Each end of a 45 x 45 mm aluminium guide profile needs a closure that also clamps a cover strip and carries a stop; that makes 10,000 a year. Heights count from the profile's underside, depths from its end face. M3 threads lie at ±18.5 mm, heights 11 and 39.5 mm. Two chambers, 10 x 3.4 mm, open at ±12.4 mm, height 3.5 mm. A clamping plate lies on the strip with its top at 45 mm; it needs 190 N at each of two points, 2.6 mm inside the end and ±8.2 mm across. Its 21 mm wide tab hangs 1.2 mm outside the end, down to 42 mm. A rubber buffer with a 5 mm head and a 7.6 mm stem must present its face 15.6 mm inside the end, at 29 mm height. Sealing air enters by a G1/8 thread at 12.2 mm, round the rail's end. In use a driven axis beside this one moves the carriage, and its stroke ends 0.5 mm before the stop. The stop is meant only for carriages pushed by hand; the drive's own stops must catch an overrun.

Boss, tongue, lugs and hollow all point along one axis, so a two-part die forms them, and 10,000 castings a year pay for it. A380 is milled, drilled and tapped afterwards, then painted.

The cap is 8 mm thick, with 3.2 mm side walls and a 2.8 mm floor between screw bosses. At 44.6 mm wide it stays within the profile's width. Two lugs enter the chambers with 0.25 mm of play and lead the cap onto its screw holes.

A tongue 30 mm wide reaches 6 mm over the profile, 0.6 mm above the plate, and holds two M4 set screws in its 4.4 mm thickness. The room for the plate's tab sets its root back 2 mm, so this sees 380 × 4.6/97 = 18 MPa.

The buffer's boss is 10.6 mm long, which with the 5 mm head gives the stop position. Its 7 mm bore grips the stem. The port's boss stands back 1.5 mm so that air can pass into the profile.

CAD program (FreeCAD, mm):

```python
"""End cap."""

import FreeCAD as App
import Part
from FreeCAD import Vector
from math import acos, cos, degrees, radians, sin, tan

STROKE = 300
RESERVE = 0.5  # travel past each end of the stroke, up to the buffer
DRAFT = 1.5
CORE_DRAFT = 3
STOCK = 0.4  # left on cast and extruded faces that are milled
LEAD_IN = 0.3
M3_CLEAR = 3.4
SIZE = 45
PROFILE_L = 398
CORNER_R = 1
END_X = PROFILE_L / 2
CHAMBER_Z, CHAMBER_H, CHAMBER_R = 3.5, 3.4, 1  # the profile's chambers, which the lugs enter
SIDE_CHAMBER_W = 10
SIDE_CHAMBER_Y = 12.4
CAP_SCREW_Y, CAP_SCREW_ZS = 18.5, (11, 39.5)
BASE_L = 66
SHOULDER = 1.5
CAST_R = 1
POCKET_DRAFT = 2
CAP_T, CAP_W, CAP_LOW_Z, CAP_TOP_Z = 8, 44.6, 0.3, 49.1
HEAD_ROOM_D, HEAD_ROOM_DEEP = 7, 3.7
TONGUE_W, TONGUE_L, TONGUE_LOW_Z, TONGUE_TOP_Z, TONGUE_R = 30, 6, 45.6, 50, 0.5
TONGUE_LEAD = 0.8  # leads the tongue over the pressure plate
ARC_END_X, ARC_MID_X = 3.5, 6  # the tongue's curved back
SET_SCREW_X = -2.6
SET_SCREW_Y = 8.2
PORT_Z = 12.2
PORT_D = 9.728
PORT_MOUTH_D = 10.6
PORT_CORE_D, PORT_BOSS_D, PORT_BOSS_X = 8, 14, 1.5
CAP_WALL, CAP_RIM, HOLLOW_ZS, SCREW_BOSS_D = 2.8, 3.2, (5.4, 43.6), 10
LUG_L, LUG_PLAY = 3, 0.25  # two lugs in the side chambers lead the cap onto its screw holes
BUFFER_Z = 29
BUFFER_T = 5
BUFFER_STEM_D = 7
BUFFER_BOSS_D, BUFFER_CORE_D, BUFFER_BORE_DEEP = 12, 6.4, 8
BUFFER_BOSS_L = END_X - (STROKE / 2 + RESERVE + BASE_L / 2 - (SHOULDER + 2) * tan(radians(DRAFT))) - BUFFER_T
TAB_ROOM_W, TAB_ROOM_DEEP = 22, 2  # takes the pressure plate's tab
TAB_L = 1.8
CAP_SCREWS = [(side * CAP_SCREW_Y, z) for side in (-1, 1) for z in CAP_SCREW_ZS]
SET_SCREWS = [(SET_SCREW_X, j * SET_SCREW_Y) for j in (-1, 1)]

X_DIR = Vector(1, 0, 0)
Z_DIR = Vector(0, 0, 1)


def slope(height, angle=DRAFT):
    return height * tan(radians(angle))


def arc(y, z, r, start, end):
    """Start, middle and end point of an arc about (y, z)."""
    return tuple((y + r * cos(radians(a)), z + r * sin(radians(a))) for a in (start, (start + end) / 2, end))


def outline(x, corners):
    """Closed wire across X; its corners are arcs or single points, joined by lines."""
    edges = []
    for corner, following in zip(corners, corners[1:] + corners[:1]):
        if len(corner) == 3:
            edges.append(Part.Arc(*[Vector(x, y, z) for y, z in corner]).toShape())
        start, end = Vector(x, *corner[-1]), Vector(x, *following[0])
        if start.distanceToPoint(end) > 1e-6:
            edges.append(Part.LineSegment(start, end).toShape())
    return Part.Wire(edges)


def rounded(x, y, z, width, height, r):
    """Rectangle with round corners across X, about (y, z)."""
    dy, dz = width / 2 - r, height / 2 - r
    return outline(x, [arc(y + dy, z + dz, r, 0, 90), arc(y - dy, z + dz, r, 90, 180),
                       arc(y - dy, z - dz, r, 180, 270), arc(y + dy, z - dz, r, 270, 360)])


def rounded_block(x, length, angle, y, z, width, height, r):
    """Drafted block with round corners, from x along X."""
    inset = slope(abs(length), angle)
    return Part.makeLoft([rounded(x, y, z, width, height, r),
                          rounded(x + length, y, z, width - 2 * inset, height - 2 * inset, r - inset)], True, True)


def sharp_block(length, angle, width, low, high):
    """Drafted block with sharp corners, from the inner face along +X."""
    inset = slope(length, angle)
    wedge = Part.makeWedge(-width / 2, 0, low, low + inset, -width / 2 + inset,
                           width / 2, length, high, high - inset, width / 2 - inset)
    return wedge.rotated(Vector(), Z_DIR, -90)


def slot(x, y, z, length, r):
    """Slot across X, with its length between centres along Y."""
    return outline(x, [arc(y + length / 2, z, r, -90, 90), arc(y - length / 2, z, r, 90, 270)])


def hollow_outline(x, inset):
    """The hollow between side rims and bosses, open past the lower rim."""
    r, boss_r = 2 * CAST_R, SCREW_BOSS_D / 2
    side_y, boss_y = CAP_W / 2 - CAP_RIM, CAP_SCREW_Y - boss_r
    low, high = CAP_SCREW_ZS
    # The screw boss runs into the side rim through a round corner
    turn = degrees(acos((side_y - r - CAP_SCREW_Y) / (boss_r + r)))
    rise = (boss_r + r) * sin(radians(turn))
    right = [
        ((PORT_BOSS_D / 2 + inset, CAP_LOW_Z),),
        ((boss_y - inset, CAP_LOW_Z),),
        arc(CAP_SCREW_Y, low, boss_r + inset, 180, turn),
        arc(side_y - r, low + rise, r - inset, turn - 180, 0),
        arc(side_y - r, high - rise, r - inset, 0, 180 - turn),
        arc(CAP_SCREW_Y, high, boss_r + inset, -turn, -180),
        arc(boss_y - r, HOLLOW_ZS[1] - r, r - inset, 0, 90),
    ]
    left = [tuple((-y, z) for y, z in reversed(corner)) for corner in reversed(right)]
    return outline(x, right + left + [arc(0, PORT_Z, PORT_BOSS_D / 2 + inset, 180, 0)])


def edges_at(shape, x):
    """The edges that lie across X at x."""
    return [e for e in shape.Edges if abs(e.CenterOfMass.x - x) < 1e-4]


def cap_casting():
    """The end cap as die-cast; the die parts at its inner face."""
    floor_x, tongue_high = CAP_T - CAP_WALL, TONGUE_TOP_Z + STOCK + slope(TONGUE_L) - TONGUE_LOW_Z
    back = sharp_block(CAP_T, DRAFT, TONGUE_W, TONGUE_LOW_Z, TONGUE_LOW_Z + tongue_high)
    curve = Part.Arc(Vector(ARC_END_X, -TONGUE_W / 2, 0), Vector(ARC_MID_X, 0, 0),
                     Vector(ARC_END_X, TONGUE_W / 2, 0)).toShape()
    rest = Part.makePolygon([Vector(ARC_END_X, TONGUE_W / 2, 0), Vector(0, TONGUE_W, 0),
                             Vector(0, -TONGUE_W, 0), Vector(ARC_END_X, -TONGUE_W / 2, 0)])
    back = back.common(Part.Face(Part.Wire([curve] + rest.Edges)).extrude(Vector(0, 0, 2 * SIZE)))

    cap = rounded_block(0, CAP_T, DRAFT, 0, (CAP_LOW_Z + CAP_TOP_Z) / 2, CAP_W, CAP_TOP_Z - CAP_LOW_Z, CORNER_R)
    # The tongue over the strip's end, and its raised back
    tongue = sharp_block(TONGUE_L, DRAFT, TONGUE_W, TONGUE_LOW_Z, TONGUE_LOW_Z + tongue_high)
    tongue = tongue.rotated(Vector(), Z_DIR, 180)
    tongue = tongue.makeFillet(TONGUE_R, [e for e in edges_at(tongue, -TONGUE_L) if abs(e.CenterOfMass.y) > 1])
    cap = cap.multiFuse([back, tongue]).removeSplitter()
    root = Vector(0, 0, TONGUE_LOW_Z)
    cap = cap.makeFillet(TONGUE_R, [e for e in cap.Edges if e.CenterOfMass.distanceToPoint(root) < 1e-3])
    lead = Part.makePolygon([Vector(-TONGUE_L + dx * TONGUE_LEAD, -TONGUE_W, TONGUE_LOW_Z + dz * TONGUE_LEAD)
                             for dx, dz in ((1, 0), (0, 1), (-1, 0), (0, -1), (1, 0))])
    cap = cap.cut(Part.Face(lead).extrude(Vector(0, 2 * TONGUE_W, 0)))

    # The hollow on the inside, between rim and bosses
    hollow = Part.makeLoft([hollow_outline(0, 0), hollow_outline(floor_x, slope(floor_x, CORE_DRAFT))], True, True)
    hollow = hollow.common(sharp_block(floor_x, CORE_DRAFT, 2 * CAP_W, HOLLOW_ZS[0], CAP_TOP_Z))
    hollow = hollow.makeFillet(CAST_R, edges_at(hollow, floor_x))
    cap = cap.cut(hollow)

    # Room for the pressure plate's tab, under the tongue
    tab_room = rounded_block(-CAST_R, CAST_R + TAB_ROOM_DEEP, CORE_DRAFT,
                             0, TONGUE_LOW_Z - 3 * TAB_L / 2, TAB_ROOM_W, 3 * TAB_L, CAST_R)
    cap = cap.cut(tab_room.makeFillet(TONGUE_R, edges_at(tab_room, TAB_ROOM_DEEP)))

    # The port's boss stands back, so that the air gets round the rail's end
    relief_h = PORT_BOSS_D + 2 * CAST_R
    relief = rounded_block(0, PORT_BOSS_X, CORE_DRAFT, 0, HOLLOW_ZS[0] + CAST_R / 2 + relief_h / 2,
                           PORT_BOSS_D + 6 * CAST_R, relief_h, 2 * CAST_R)
    cap = cap.cut(relief.makeFillet(TONGUE_R, edges_at(relief, PORT_BOSS_X)))

    boss_l = floor_x + BUFFER_BOSS_L
    foot = Vector(floor_x, 0, BUFFER_Z)
    boss = Part.makeCone(BUFFER_BOSS_D / 2, BUFFER_BOSS_D / 2 - slope(boss_l), boss_l, foot, -X_DIR)
    cap = cap.fuse(boss).removeSplitter()
    cap = cap.makeFillet(CAST_R, [e for e in cap.Edges if isinstance(e.Curve, Part.Circle)
                                  and e.Curve.Center.distanceToPoint(foot) < 1e-3])

    lugs = []
    for side in (-1, 1):
        lug = rounded_block(0, -LUG_L, CORE_DRAFT, side * SIDE_CHAMBER_Y, CHAMBER_Z,
                            SIDE_CHAMBER_W - 2 * LUG_PLAY, CHAMBER_H - 2 * LUG_PLAY, CHAMBER_R)
        lugs.append(lug.makeChamfer(LEAD_IN, edges_at(lug, -LUG_L)))
    cap = cap.multiFuse(lugs).removeSplitter()

    # Cored holes for the buffer and the port
    cap = cap.cut(Part.makeCone(BUFFER_CORE_D / 2, BUFFER_CORE_D / 2 - slope(boss_l, POCKET_DRAFT), boss_l,
                                Vector(-BUFFER_BOSS_L, 0, BUFFER_Z), X_DIR))
    mouth = (PORT_MOUTH_D - PORT_CORE_D) / 2
    core_l = CAP_T - mouth - PORT_BOSS_X
    cap = cap.cut(Part.makeCone(PORT_CORE_D / 2 - slope(core_l, CORE_DRAFT), PORT_CORE_D / 2, core_l,
                                Vector(PORT_BOSS_X, 0, PORT_Z), X_DIR))
    cap = cap.cut(Part.makeCone(PORT_CORE_D / 2, PORT_MOUTH_D / 2, mouth, Vector(CAP_T - mouth, 0, PORT_Z), X_DIR))

    # Room for the screw heads, open to the flanks
    room_inset = slope(HEAD_ROOM_DEEP, CORE_DRAFT)
    room_r = (HEAD_ROOM_D + room_inset) / 2
    for y, z in CAP_SCREWS:
        room_y = y + y / CAP_SCREW_Y * HEAD_ROOM_D / 2
        room = Part.makeLoft([slot(CAP_T, room_y, z, HEAD_ROOM_D, room_r),
                              slot(CAP_T - HEAD_ROOM_DEEP, room_y, z, HEAD_ROOM_D, room_r - room_inset)], True, True)
        cap = cap.cut(room.makeFillet(TONGUE_R, edges_at(room, CAP_T - HEAD_ROOM_DEEP)))
    return cap


def countersunk(point, direction, r, sink, depth):
    """Hole with a 90 degree countersink, as a solid to cut."""
    hole = Part.makeCylinder(r, depth, point, direction)
    return hole.fuse(Part.makeCone(r + sink, r, sink, point, direction))


casting = cap_casting()
cap = casting.cut(Part.makeBox(2 * SIZE, 2 * SIZE, SIZE, Vector(-SIZE, -SIZE, TONGUE_TOP_Z)))
for y, z in CAP_SCREWS:
    cap = cap.cut(Part.makeCylinder(M3_CLEAR / 2, CAP_T, Vector(0, y, z), X_DIR))
cap = cap.cut(Part.makeCylinder(PORT_D / 2, CAP_T, Vector(0, 0, PORT_Z), X_DIR))
cap = cap.cut(countersunk(Vector(-BUFFER_BOSS_L, 0, BUFFER_Z), X_DIR, BUFFER_STEM_D / 2, LEAD_IN, BUFFER_BORE_DEEP))
for x, y in SET_SCREWS:
    cap = cap.cut(countersunk(Vector(x, y, TONGUE_TOP_Z), -Z_DIR, 4 / 2, LEAD_IN / 2, TONGUE_TOP_Z - TONGUE_LOW_Z))

result = cap.removeSplitter()
Part.show(result)
```
